- One of two long beams, left and right, in the frame of a battery cart that carries crates on greenhouse rails.
- Datum: the frame's front outer corner. The frame is 1,797.5 mm long and 500 mm wide outside. Its end beams are 40 mm square and meet this one at the corners.
- Axle supports sit underneath, centred 162.5 and 1,647.5 mm from the datum.
- Half of a 300 kg payload, 1,470 N, is spread from 412 to 1,617 mm.
- A battery box stands on top. Its M8 bolts are at 163.5 and 312.5 mm, and an M8 battery stud at 214.5 mm, all on the beam's centreline. They are tightened from above, and the inside of the beam can't be reached.
- Damp air and dripping water.
- 600 a year.

Between axles 1,485 mm apart the payload bends this beam with about 317 N m. Square tube of 40 x 40 x 2 in S235 has a section modulus of 3,470 mm³, so it sees 91 MPa and sags about 5 mm. A 30 mm tube would sag about 13 mm.

It is sawn from stock with both ends mitred at 45 degrees. The frame's corners then close without caps and keep water out of the open tube ends.

Three 11 mm holes take M8 blind rivet nuts, since no one can hold a nut inside. They lie near the front axle, where bending is small. Each hole is drilled through both walls: turned over, the same piece serves the other side, and the lower holes let water out.

CAD program (OpenSCAD, mm):

```openscad
// Side member. Drilled through both walls, so that one piece serves both sides; the lower holes drain it.
// It lies along X with its middle at the origin and its front end, the brief's datum, at X = -898.75. BOX_BOLTS_Y and BAR_Y count from a point 147.5 behind that datum.

$fn = 96;

LENGTH = 1800;
STEP = 150;
TUBE = 40;  // EN 10219
TUBE_T = 2;
TUBE_R = 4;
STEP_T = 2.5;
RIVET_NUT_HOLE = 11;  // M8
FRONT_Y = STEP_T - STEP;
REAR_Y = LENGTH - STEP;
BOX_BOLTS_Y = [16, 165];
BAR_Y = 67;

module rounded_square(size, r) {
    offset(r = r) square(size - 2 * r, center = true);
}

module tube_section() {
    difference() {
        rounded_square(TUBE, TUBE_R);
        rounded_square(TUBE - 2 * TUBE_T, TUBE_R - TUBE_T);
    }
}

// Plan of a frame member with both ends cut at 45 degrees; its short side faces +Y.
module mitres(length) {
    polygon([
        [-length / 2 - TUBE / 2, -TUBE],
        [length / 2 + TUBE / 2, -TUBE],
        [length / 2 - 1.5 * TUBE, TUBE],
        [1.5 * TUBE - length / 2, TUBE]
    ]);
}

module member() {
    difference() {
        intersection() {
            rotate([90, 0, 90])
                linear_extrude(REAR_Y - FRONT_Y + TUBE, center = true) tube_section();
            linear_extrude(2 * TUBE, center = true) mitres(REAR_Y - FRONT_Y);
        }
        for (y = concat(BOX_BOLTS_Y, [BAR_Y]))
            translate([y - (REAR_Y + FRONT_Y) / 2, 0, 0])
                cylinder(d = RIVET_NUT_HOLE, h = 2 * TUBE, center = true);
    }
}

member();
```
